A fitter replacing a small air cylinder has to read its order code and maximum pressure on the machine. We need the carrier for that print, 5,000 a year.

It goes on a flat, hard-anodised aluminium face, 46 mm along the cylinder and 24 mm across before the corners curve away. Greasy fingers and cleaning cloths will rub over it. It carries no load, and it may add at most 0.3 mm to the cylinder's width.

Print on a thin film is enough here, since nothing loads the label and it only has to survive rubbing and grease. I choose silver polyester film with its own adhesive, 0.1 mm thick, blanked on a steel-rule die. Such a die is cheap enough for 5,000 a year.

The size is 26 x 16 mm, with the long side along the cylinder. Centred, it leaves 10 mm to each end and 4 mm to each curved edge, so the film lies wholly on the flat and no edge is bent. The corners have a radius of 1.5 mm, because a sharp corner is the first place a cloth lifts.

CAD program (CadQuery, mm):

```python
"""Label."""

import cadquery as cq

LABEL_L, LABEL_W, LABEL_R, LABEL_T = 26, 16, 1.5, 0.1

result = (
    cq.Workplane("XY")
    .rect(LABEL_L, LABEL_W)
    .extrude(LABEL_T)
    .edges("|Z")
    .fillet(LABEL_R)
)
```
